One per robot, 1,000 a year: the rod of a cylinder that pulls a robot's arm upward.

Datum is the piston's front face, where the rod enters. The piston is 40 mm long and tapped M24 right through, with a 28 mm counterbore 9 mm deep at its front. The other end screws into a cast eye, M24, 40 mm deep, whose seat lies 422 mm from the datum.

Between them the rod slides through a bronze guide of 40.05 mm bore, with a lip seal and a wiper for a 40 mm rod.

Oil at up to 148 bar stands round the rod; behind the piston there is only air. The rod is always in tension, 38 kN at most, and strokes many times a minute, three shifts a day, in a welding shop's dust. It must not leak through the piston's thread.

The rod never pushes, so buckling doesn't count. Its weakest section is the thread relief, 19.6 mm in diameter. At the eye it bears 38,000 N / 302 mm² = 126 MPa. At the piston it bears more, as oil creeps under the rod's shoulder as far as the neck's O-ring and pushes the two apart: 14.8 N/mm² × 641 mm² = 9,500 N more, which makes 47,500 N / 302 mm² = 157 MPa. The pull repeats for years, so I take tempered 42CrMo4, which leaves a wide margin.

The sliding part is 422 mm long. It is turned, ground to 39.95 mm and hard-chromed by 15 µm, which brings it to 39.98, with 0.07 mm of play in the guide. Chrome stands up to dust at the wiper and gives the seal a smooth track. The threads are masked.

At the piston an 8 mm neck of 28 mm fits the counterbore and centres the piston, which a thread alone does poorly. An O-ring in the neck's groove keeps oil out of the tapped-through thread.

Both ends have a 6 mm relief behind the M24 thread, so the rod's shoulders pull up hard against piston and eye. That takes at least 0.2 × 24 mm × 47,500 N, or some 230 N m, and a plain round rod has nothing to hold it by: a clamp on the chrome may slip and score the seal's track. So this one has two spanner flats, 32 mm across and 18 mm long, ending 5 mm short of the eye's seat, where the rod never enters the wiper in work. They are milled before grinding, and their edges are rounded to 1 mm, since they pass through the seal once when the rod is fitted.

The model, in FreeCAD:

```python
"""Piston rod."""

import FreeCAD as App
import Part
from FreeCAD import Vector

SLIP = 0.04

ROD_D = 40
ROD_LENGTH = 422
ROD_THREAD, RELIEF_D, RELIEF = 24, 19.6, 6
ROD_NECK, NECK_LENGTH, ROD_TAIL, ROD_NOSE = 28, 8, 39, 34  # an O-ring on the neck keeps the oil out of the thread
EDGE = 1.5

# Diameter and height of each point of the outline
PISTON_ROD = [
    (0, -ROD_TAIL),
    (ROD_THREAD - 4, -ROD_TAIL),
    (ROD_THREAD, 2 - ROD_TAIL),
    (ROD_THREAD, -NECK_LENGTH - RELIEF),
    (RELIEF_D, -NECK_LENGTH - RELIEF),
    (RELIEF_D, -NECK_LENGTH),
    (ROD_NECK - SLIP, -NECK_LENGTH),
    (ROD_NECK - SLIP, -5.5),
    (ROD_NECK - 3.2, -5.5),
    (ROD_NECK - 3.2, -2.85),
    (ROD_NECK - SLIP, -2.85),
    (ROD_NECK - SLIP, 0),
    (ROD_D - 0.05 - 2 * EDGE, 0),
    (ROD_D - 0.05, EDGE),
    (ROD_D - 0.05, ROD_LENGTH - EDGE),
    (ROD_D - 0.05 - 2 * EDGE, ROD_LENGTH),
    (RELIEF_D, ROD_LENGTH),
    (RELIEF_D, ROD_LENGTH + RELIEF),
    (ROD_THREAD, ROD_LENGTH + RELIEF),
    (ROD_THREAD, ROD_LENGTH + ROD_NOSE - 2),
    (ROD_THREAD - 4, ROD_LENGTH + ROD_NOSE),
    (0, ROD_LENGTH + ROD_NOSE),
]

points = [Vector(d / 2, 0, z) for d, z in PISTON_ROD]
profile = Part.Face(Part.makePolygon(points + points[:1]))
rod = profile.revolve(Vector(0, 0, 0), Vector(0, 0, 1), 360)

# Two flats near the eye hold the rod while its threads are tightened. Their edges are rounded to 1 mm for the seal's sake, which isn't drawn
ROD_FLATS, FLATS_LENGTH, FLATS_END = 32, 18, ROD_LENGTH - 5
FLAT_CUTS = [
    Part.makeBox(60, 130, FLATS_LENGTH, Vector(side * (ROD_FLATS / 2 + 30) - 30, -65, FLATS_END - FLATS_LENGTH))
    for side in (-1, 1)
]

result = rod.cut(FLAT_CUTS)
Part.show(result)
```
